An access hole 86 mm across in a crawler's 6.35 mm side plate needs a cover that keeps cement splashes and stones off the end of a motor and comes away with one hex key. Centred on the hole, the plate has four M4 threads on a 98 mm circle, the first at 45°; the motor's end stops 4.8 mm behind the plate's outer face, and no other fitting stands within 65 mm of the centre. It carries no load beyond a knock from a boot or a shovel, is washed down daily, and 40 are made a year.

A flat disc does this job, so I cut one by laser from 3.04 mm 5052-H32 sheet and tumble it to remove the burrs. It needs no bends and no machining.

The diameter is 110 mm. That puts 12 mm of overlap on the plate all round and leaves 3.75 mm of metal outside each 4.5 mm screw hole, the same as the land between those holes and the edge of the port.

The thickness suits the screws: an M4 × 8 passes through 3 mm of cover and has 5 mm of thread left, which stays within the 6.35 mm plate. Because the disc is flat, it keeps the full 4.8 mm to the motor, so a small dent from a knock doesn't reach it. The hole pattern repeats every quarter turn, and both faces are alike, so it can't go on wrong.

CAD program (FreeCAD, mm):

```python
"""Port cover."""

import FreeCAD as App
import Part
from FreeCAD import Vector
from math import cos, radians, sin

SHEET = 3.04
CLEAR = {3: 3.4, 4: 4.5, 5: 5.5, 6: 6.6, 8: 9, 10: 11, 12: 13}
PORT_COVER = 110
PORT_PCD = 98


def circle_of(pcd, count=4, start=45, centre=(0, 0)):
    turns = [radians(start + 360 * k / count) for k in range(count)]
    return [(centre[0] + pcd / 2 * cos(a), centre[1] + pcd / 2 * sin(a)) for a in turns]


def pierce(shape, d, points):
    """Round holes through the sheet."""
    holes = [Part.makeCylinder(d / 2, SHEET + 2, Vector(x, y, -1)) for x, y in points]
    return shape.cut(holes)


cover = Part.makeCylinder(PORT_COVER / 2, SHEET)
cover = pierce(cover, CLEAR[4], circle_of(PORT_PCD))

result = cover
Part.show(result)
```
